- Links a welding robot's elbow to its wrist, and houses both wrist motors.
- Datum: the roll axis and the rear face. The wrist's bend axis crosses it 798.5 mm ahead.
- Rear flange: 88 mm spigot, 4 mm high; six M8 on a 130 mm circle, screwed from the front; 4 mm pin at radius 65, on the far side, midway between two screws.
- Wrist body: 68 mm wide, 42 mm radius, with a 56 mm neck that swells to a 70 mm nose between 54 and 68 mm from the bend axis, bending ±115° between two supports. Each support has a 62 mm spigot and six M4 on a 71 mm circle, seated 46 mm from the middle; the near one has a 4 mm pin at radius 35.5, straight behind the bend axis, midway between two screws.
- Motors: 60 mm square, 100 mm long, lying across, 97.3 and 165 mm behind the bend axis. Their plates sit 47 mm out, the first on the far side and the second on the near, each on four M4 at 34 × 71 mm.
- Covers with flat rims close both sides, 64 mm out, on seven M4 each. Both motors' wiring comes through the rear.
- Bending up to 1,020 N m; keep it light.
- Too long for the mill: light router cuts. 300 a year.

Mass out here loads every joint behind it, so I cast it hollow in A356-T6 with 6 mm walls, thinning to 4.5 mm behind the wrist. Sand suits 300 a year, and one casting replaces a tube, a fork and two motor housings.

The waist is a tube about 88 mm outside and 76 inside, with a modulus of 29.7 cm³. The full 1,020 N m would give 34 MPa, against a yield of 165.

Six flutes ahead of the rear flange let the M8 screws in from the front. Each has a 14 mm spot face, so the heads sit on cut metal. Ridges along the outside stiffen the body between flange and fork.

At the front the body becomes a fork with 72 mm between its cheeks, which leaves the wrist 2 mm on each side. Behind it is an open box, where the motors lie across and the covers screw on. A cast bar with a horn takes the cable tie. Only seats, rims and holes are machined, to suit the router.

The part in FreeCAD (millimetres):

```python
"""Forearm. X runs forward along the roll axis, Y to the far side, Z up. The rear face is at x = 311, the bend axis at x = 1109.5."""

import math
import FreeCAD as App
import Part
from FreeCAD import Vector

UP = Vector(0, 0, 1)
FRONT = Vector(1, 0, 0)
REAR = Vector(-1, 0, 0)
FAR = Vector(0, 1, 0)
ORIGIN, SIDES = Vector(0, 0, 0), (-1, 1)
PITCH = {3: 0.5, 4: 0.7, 5: 0.8, 6: 1, 8: 1.25, 10: 1.5, 12: 1.75, 16: 2, 20: 2.5, 25: 1.5, 32: 1.5, 40: 1.5}


class Holes:
    """Like holes with their mouths at `at`, facing `out`. thread: tapped depth; sink: (diameter, height) of a counterbore above the mouth."""

    def __init__(self, at, out, d, depth, thread=0, sink=(), through=False):
        self.at, self.out, self.d, self.depth = at, out, d, depth
        self.thread, self.sink, self.through = thread, sink, through


class Seat:
    """A round seat, bored up to 100 across and finish-milled above that, with a lead-in of that width and slope; cored: its diameter before machining."""

    def __init__(self, at, out, d, depth, cored=0, lead=0.5, slope=45):
        self.at, self.out, self.d, self.depth = at, out, d, depth
        self.cored, self.lead, self.slope = cored, lead, slope


def facing(at, out):
    x = FAR if abs(out.x) > 0.5 else FRONT
    return App.Placement(Vector(at), App.Rotation(x, out.cross(x), out))


def normal(plane):
    return plane.Rotation.multVec(UP)


def polar(r, angle):
    return r * math.cos(math.radians(angle)), r * math.sin(math.radians(angle))


def circle(d, count, first=0):
    return [polar(d / 2, first + k * 360 / count) for k in range(count)]


def grid(w, h):
    return [(i * w / 2, j * h / 2) for i in SIDES for j in SIDES]


def on(plane, spots):
    return [plane.multVec(Vector(u, v, 0)) for u, v in spots]


def tapped(plane, spots, d, thread, through=False):
    return Holes(on(plane, spots), normal(plane), d, thread + (0 if through else math.ceil(2.5 * PITCH[d])), thread, through=through)


def drilled(plane, spots, d, depth, sink=()):
    return Holes(on(plane, spots), normal(plane), d, depth, sink=sink, through=True)


def reamed(plane, spots, d, depth):
    return Holes(on(plane, spots), normal(plane), d, depth)


forearm_length = 1109.5
stock = 3
draft = 2


class j5_gear:
    body = (62, 22.5)
    case_spots = circle(71, 6, 30)


j5_centres = 97.3
j6_centres = 165


class motor_plate:
    spots = grid(34, 71)
    room = (55, 82)
    corner = 3.2


forearm_spots = circle(130, 6, 30)
forearm_dowel = [(65, 0)]
forearm_rows = [(322, 75, 75, 2), (345, 68, 68, 2), (394, 57, 57, 2), (495, 47, 47, 2), (600, 44, 44, 2), (714, 44, 45, 2), (802, 48, 51, 2.2), (873, 53, 59, 2.6),
                (968, 59, 61, 3), (1075, 59, 61, 3)]
ridge_rows = [(326, 5, 72, 2), (394, 9, 61, 2), (495, 10, 52, 2), (600, 10, 49, 2), (714, 9, 50, 2), (802, 7, 54, 2), (872, 4, 57, 2)]
side_rib_rows = [(380, 15, 8, 55), (440, 18, 10, 50.5), (495, 20, 11, 44.5), (600, 21, 11, 40.5), (714, 21, 11, 41.5), (802, 21, 10, 48.5), (860, 21, 8, 53)]  # x, height, half height, reach


class forearm:
    face = 311
    flange = 324
    r = 76
    wall = 6
    flute = 17
    flute_circle = 146
    gap = 36
    cheek = 46
    plate_seat = 47
    rim = 64
    lip = 5.5
    tie_x = 842
    tie_z = -14


wrist_outline = [(54, 0), (50, 21), (38, 38), (20, 50), (-10, 54), (-70, 55), (-125, 54), (-180, 49), (-205, 42), (-224, 26), (-232, 0)]


class wrist_cover:
    spots = [(48.5, 0), *((x, s * z) for x, z in ((-30, 49), (-126, 48.5), (-203, 37)) for s in SIDES)]


fork_gap = [(-76, 74), (-46, 10), (-46, -10), (-76, -74), (70, -74), (70, 74)]
wrist_rims = {s: facing((forearm_length, s * forearm.rim, 0), FAR * s) for s in SIDES}
cheek_faces = {s: facing((forearm_length, s * forearm.cheek, 0), FAR * s) for s in SIDES}
wrist_motor_seats = {s: facing((forearm_length - c, s * forearm.plate_seat, 0), FAR * s) for s, c in ((1, j5_centres), (-1, j6_centres))}
forearm_pilot = Seat((forearm.face, 0, 0), REAR, 88, 5, 62)  # the lip inside it feeds the ribs between the flutes as they freeze


class forearm_spot_face:  # in the floor of each flute: the head seats on cut metal, and the screw's tip stays clear of the seal behind the mating flange
    d = 14
    depth = 2


forearm_holes = drilled(facing((forearm.flange, 0, 0), FRONT), forearm_spots, 9, forearm.flange - forearm.face, (forearm_spot_face.d, forearm_spot_face.depth))
forearm_dowel_hole = reamed(facing((forearm.face, 0, 0), REAR), forearm_dowel, 4, 7)
cheek_seats = {s: [Seat(p.multVec(Vector(0, 0, 2)), FAR * s, 82, 2, 56, 0), Seat(p.Base, FAR * s, j5_gear.body[0], 11, 56)] for s, p in cheek_faces.items()}
cheek_taps = {s: tapped(p, j5_gear.case_spots, 4, 10, through=True) for s, p in cheek_faces.items()}
trunnion_dowel = [(-35.5, 0)]
cheek_dowel_hole = reamed(cheek_faces[-1], trunnion_dowel, 4, 6)
wrist_plate_taps = {s: tapped(p, motor_plate.spots, 4, 9) for s, p in wrist_motor_seats.items()}
wrist_cover_taps = {s: tapped(p, wrist_cover.spots, 4, 9) for s, p in wrist_rims.items()}


def outline(points):
    return Part.Face(Part.makePolygon([*points, points[0]]))


def oblong(w, h, depth, plane, at=(0, 0, 0)):
    """A block standing on the plane, its foot centred on `at`."""
    block = Part.makeBox(w, h, depth, Vector(at[0] - w / 2, at[1] - h / 2, at[2]))
    return block.transformed(plane.toMatrix())


def spin(profile, plane):
    """Revolves (radius, height) points about the plane's normal."""
    return outline([plane.multVec(Vector(r, 0, h)) for r, h in profile]).revolve(plane.Base, normal(plane), 360)


def drill(*groups):
    tools = []
    for h in groups:
        r = h.d / 2
        core = r - PITCH[h.d] / 2 if h.thread and not h.through else r
        profile = [(0, h.sink[1]), (h.sink[0] / 2, h.sink[1]), (h.sink[0] / 2, 0), (r, 0)] if h.sink else [(0, 0.2), (r, 0.2)]
        if core < r:
            profile += [(r, -h.thread), (core, -h.thread)]
        profile += [(core, -h.depth), (0, -h.depth - (0 if h.through else 0.6 * core))]
        tools += [spin(profile, facing(p, h.out)) for p in h.at]
    return tools


def bore(s):
    flare = math.tan(math.radians(s.slope))
    mouth = [(0, 0.2), (s.d / 2 + s.lead + 0.2 * flare, 0.2), (s.d / 2, -s.lead / flare)] if s.lead else [(0, 0.2), (s.d / 2, 0.2)]
    return spin([*mouth, (s.d / 2, -s.depth), (0, -s.depth)], facing(s.at, s.out))


def lengths(points):
    """The running length along a chain of points."""
    run = [0.0]
    for a, b in zip(points, points[1:]):
        run.append(run[-1] + math.dist(a, b))
    return run


def spline(points, first, last, parameters):
    """A cubic spline through the points at those parameters, with the given end derivatives."""
    steps = [b - a for a, b in zip(parameters, parameters[1:])]
    inner = range(1, len(points) - 1)
    rates, carry = [first], [0]
    for i in inner:
        a, b = 1 / steps[i - 1], 1 / steps[i]
        pivot = 2 * (a + b) - a * carry[-1]
        pull = (points[i] - points[i - 1]) * (3 * a * a) + (points[i + 1] - points[i]) * (3 * b * b)
        rates.append((pull - rates[-1] * a) * (1 / pivot))
        carry.append(b / pivot)
    rates.append(last)
    for i in reversed(inner):
        rates[i] = rates[i] - rates[i + 1] * carry[i]
    poles = [points[0], points[0] + first * (steps[0] / 3)]
    for i in inner:
        near = points[i] + rates[i] * (steps[i] / 3)
        far = points[i + 1] - rates[i + 1] * (steps[i] / 3)
        poles.append(near - (far - near) * (steps[i - 1] / steps[i]))
    poles += [points[-1] - last * (steps[-1] / 3), points[-1]]
    curve = Part.BSplineCurve()
    curve.buildFromPolesMultsKnots(poles, [4] + [1] * len(inner) + [4], [float(t) for t in parameters], False, 3)
    return curve.toShape()


def crowned(points, y):
    """A closed smooth outline square to Y, symmetric about the bend axis' level, through the points of its upper half."""
    run = lengths(points)
    return Part.Wire([spline([Vector(forearm_length + u, y, s * v) for u, v in points], Vector(0, 0, s), Vector(0, 0, -s), run) for s in (1, -1)])


def inset(points, by):
    """The upper half of a symmetric outline, moved inward."""
    ring = [Vector(points[1][0], -points[1][1], 0), *(Vector(u, v, 0) for u, v in points), Vector(points[-2][0], -points[-2][1], 0)]
    ways = [((b - a).normalize() * (c - b).Length + (c - b).normalize() * (b - a).Length).normalize() for a, b, c in zip(ring, ring[1:], ring[2:])]
    return [(u - w.y * by, v + w.x * by) for (u, v), w in zip(points, ways)]


def section(x, z0, z1, half, n):
    """A full-cornered oval across X, drafted from the parting at y = 0."""
    z, high, edges = (z0 + z1) / 2, (z1 - z0) / 2, []
    for side in SIDES:
        slope = math.tan(math.radians(draft)) * half
        turns = [k * math.pi / 400 for k in range(401)]
        rise = [abs(math.sin(t)) ** (2 / n) if 0 < k < 400 else 0 for k, t in enumerate(turns)]
        fine = [(x, side * half * r, z + (high - slope * r) * math.copysign(abs(math.cos(t)) ** (2 / n), math.cos(t))) for t, r in zip(turns, rise)]
        run = lengths(fine)
        points = [Vector(fine[0])]
        for k in range(1, 12):
            s = run[-1] * k / 12
            i = sum(r <= s for r in run) - 1
            a, b = Vector(fine[i]), Vector(fine[i + 1])
            points.append(a + (b - a) * ((s - run[i]) / (run[i + 1] - run[i])))
        points.append(Vector(fine[-1]))
        first, last = [Vector(0, way * side * half, -slope).normalize() * (run[-1] / 12) for way in (1, -1)]
        edges.append(spline(points, first, last, list(range(13))))
    return Part.Wire(edges)


def flowing(rows, count=18):
    """A smooth body along X through rows (x, bottom, top, half width, fullness), lofted at even steps."""
    rates = [[(v - u) / (b[0] - a[0]) for u, v in zip(a, b)] for a, b in zip(rows, rows[1:])]
    slopes = [rates[0], *([2 * p * q / (p + q) if p * q > 0 else 0 for p, q in zip(a, b)] for a, b in zip(rates, rates[1:])), rates[-1]]
    sections = []
    for i in range(count):
        x = rows[0][0] + i * (rows[-1][0] - rows[0][0]) / (count - 1)
        k = min(sum(r[0] <= x for r in rows), len(rows) - 1) - 1
        h = rows[k + 1][0] - rows[k][0]
        t = (x - rows[k][0]) / h
        sections.append(section(*((1 + 2 * t) * (1 - t) ** 2 * a + t * (1 - t) ** 2 * h * p + t * t * (3 - 2 * t) * b + t * t * (t - 1) * h * q
                                  for a, b, p, q in zip(rows[k], rows[k + 1], slopes[k], slopes[k + 1]))))
    return Part.makeLoft(sections, True, False, False, 8)


def wrist_plan(by, y):
    return crowned(inset(wrist_outline, by), y)


def fork_plan(back, y):
    return outline([Vector(forearm_length + x - back * (x < 0), y, z) for x, z in fork_gap])


def forearm_skin():
    skin = flowing([(x, -high, high, half, n) for x, high, half, n in forearm_rows], 26)
    skin = skin.fuse(flowing([(x, -high, high, half, n) for x, high, half, n in ridge_rows]))
    for side in SIDES:
        skin = skin.fuse(flowing([(x, side * z - high, side * z + high, half, 2) for x, z, high, half in side_rib_rows]))
    for y, z in circle(forearm.flute_circle, 6, 30):
        skin = skin.cut(Part.makeCylinder(forearm.flute, 115, Vector(forearm.flange + forearm_spot_face.depth, y, z), FRONT))
    skin = skin.fuse(Part.makeCylinder(forearm.r, forearm.flange - forearm.face + stock, Vector(forearm.face - stock, 0, 0), FRONT))
    skin = skin.fuse(Part.makeLoft([wrist_plan(0, -forearm.rim - 2), wrist_plan(-1.5, 0), wrist_plan(0, forearm.rim + 2)], True, True))
    return skin.cut(fork_plan(0, forearm.gap).extrude(Vector(0, -2 * forearm.gap, 0)))


def forearm_room():
    room = Part.Face(wrist_plan(forearm.lip, forearm.rim + 8)).extrude(Vector(0, -2 * forearm.rim - 16, 0))
    for u, v in wrist_cover.spots:
        room = room.cut(Part.makeCylinder(11 / 2, 160, Vector(forearm_length + u, -80, v), FAR))
    room = room.fuse(flowing([(x, -min(high - forearm.wall, 43 + 9 * (x > 800)), min(high - forearm.wall, 43 + 9 * (x > 800)), min(half - forearm.wall, 43), n)
                              for x, high, half, n in forearm_rows[1:]]))
    room = room.fuse(spin([(0, forearm.face - 10), (forearm_pilot.cored / 2, forearm.face - 10), (forearm_pilot.cored / 2, forearm.flange),
                           (49, forearm.flange + 8), (49, 370), (38, 420), (0, 420)], facing(ORIGIN, FRONT)))
    room = room.cut(fork_plan(5, forearm.cheek + 2).extrude(Vector(0, -2 * forearm.cheek - 4, 0)))
    room = room.fuse(Part.makeCylinder(cheek_seats[1][1].cored / 2, 2 * forearm.rim, Vector(forearm_length, -forearm.rim, 0), FAR))
    for seat in wrist_motor_seats.values():
        for u, v in motor_plate.spots:
            room = room.cut(oblong(11, 28, 17, seat, (u, math.copysign(45, v), 2 - 17)))
    room = room.cut(Part.makeCylinder(10 / 2, 120, Vector(forearm.tie_x - 16, -60, forearm.tie_z), FAR))  # bar with a horn for the harness tie
    return room.cut(Part.makeCylinder(8 / 2, 26, Vector(forearm.tie_x - 16, 0, forearm.tie_z), FRONT))


part = forearm_skin().cut(forearm_room())
part = part.cut(Part.makeCylinder(forearm.r + 1, stock + 1, Vector(forearm.face - stock - 1, 0, 0), FRONT))
for side in SIDES:
    part = part.cut(oblong(300, 130, stock, wrist_rims[side], (-90, 0, 0)))
    depth = forearm.rim - forearm.plate_seat
    pocket = oblong(*motor_plate.room, depth, wrist_motor_seats[side])
    part = part.cut(pocket.makeFillet(motor_plate.corner, [e for e in pocket.Edges if abs(e.Length - depth) < 0.001]))
    for seat in cheek_seats[side]:
        part = part.cut(bore(seat))
part = part.cut(bore(forearm_pilot))
part = part.cut(drill(forearm_holes, forearm_dowel_hole, cheek_dowel_hole, *cheek_taps.values(), *wrist_plate_taps.values(), *wrist_cover_taps.values()))

result = part.removeSplitter()
Part.show(result)
```
